A cabinet door's lock has a plastic case that is open at the back. In it a pinion on a spindle drives two rods up and down. The cover closes the case, keeps pinion and rods in place and steadies the spindle's end.

Take the spindle's axis and the case's back face as datum.
- Case: 36 mm wide, from 28 mm above to 95 mm below the axis.
- Screws, 3.5 mm: on the centre line, 17 mm above and 85 mm below.
- Spindle end: 6 mm in diameter. A clip on it, its face 2.5 mm behind the case, stops the spindle from being pulled out.
- A boss on one side of the case passes back through the cover's plane. It starts 15.1 mm from the centre line and is 28 mm high, centred 50 mm below the axis.

If one rod jams, 2 Nm on the pinion's 10 mm radius gives 200 N sideways. 150 a year.

What closes this case is also a bearing, so I use steel: a flat plate of galvanised DX51D, laser cut and tumbled to take off the burrs.

Thickness is set by the clip. With 2.5 mm between case and clip, a 2 mm plate leaves 0.5 mm of end play, and the clip pulls against steel instead of plastic.

The spindle's hole is 6.2 mm, 0.1 mm of play all round. Even if it took the whole 200 N of a jammed rod, the pressure would be 200 / (6 x 2) = 17 MPa. The spindle only makes quarter turns by hand, so it needs no bush.

The outline follows the case, 36 x 123 mm. One edge has a notch 3.2 mm deep and 29 mm long, which clears the boss by 0.3 mm at its side and 0.5 mm at each end. Two 4 mm holes take the screws.

The model, in build123d:

```python
"""Lock cover, about the spindle's axis, y up. The case's back face lies on z = 2."""

from build123d import *

SHEET = 2  # the cover's thickness
PLAY = 0.2  # over the spindle's diameter, and from the rods' outer faces in to the notch
SPINDLE_END = 6
MODULE = 1
TEETH = 20
PINION_R = MODULE * TEETH / 2
ROD_T = 6
ROD_X = (MODULE - PINION_R - ROD_T, MODULE - PINION_R)
CASE_W = 36
CASE_Y = (-95, 28)
LOCK_SCREWS = [(0, 17), (0, -85)]
LOCK_DETENT_Y = 50
LOCK_DETENT_BOSS = (34, 28, -23)
CUT = Mode.SUBTRACT
CENTRE = ((0, 0),)


def span(size, middle=0):
    return middle - size / 2, middle + size / 2


def block(x, y, z, mode=Mode.ADD):
    """A box between the limits x, y and z."""
    with Locations(tuple((a + b) / 2 for a, b in (x, y, z))):
        Box(*(abs(b - a) for a, b in (x, y, z)), mode=mode)


def pad(w, h, r, z, at=CENTRE, mode=Mode.ADD):
    """Rounded rectangles, extruded between the heights z."""
    with BuildSketch(Plane.XY.offset(min(z))) as outline:
        with Locations(*at):
            RectangleRounded(w, h, r)
    extrude(outline.sketch, amount=abs(z[1] - z[0]), mode=mode)


def drill(d, at=CENTRE, plane=Plane.XY, depth=None):
    """Holes square to a plane: through, or to a depth."""
    with Locations(*[plane.location * Pos(*p) for p in at]):
        Hole(d / 2, depth)


with BuildPart() as part:
    pad(CASE_W, CASE_Y[1] - CASE_Y[0], 2, (0, SHEET), [(0, sum(CASE_Y) / 2)])
    block((-PLAY - ROD_X[0], CASE_W / 2), span(LOCK_DETENT_BOSS[1] + 1, -LOCK_DETENT_Y), (0, SHEET), CUT)
    Hole((SPINDLE_END + PLAY) / 2)
    drill(4, LOCK_SCREWS)

result = part.part
```
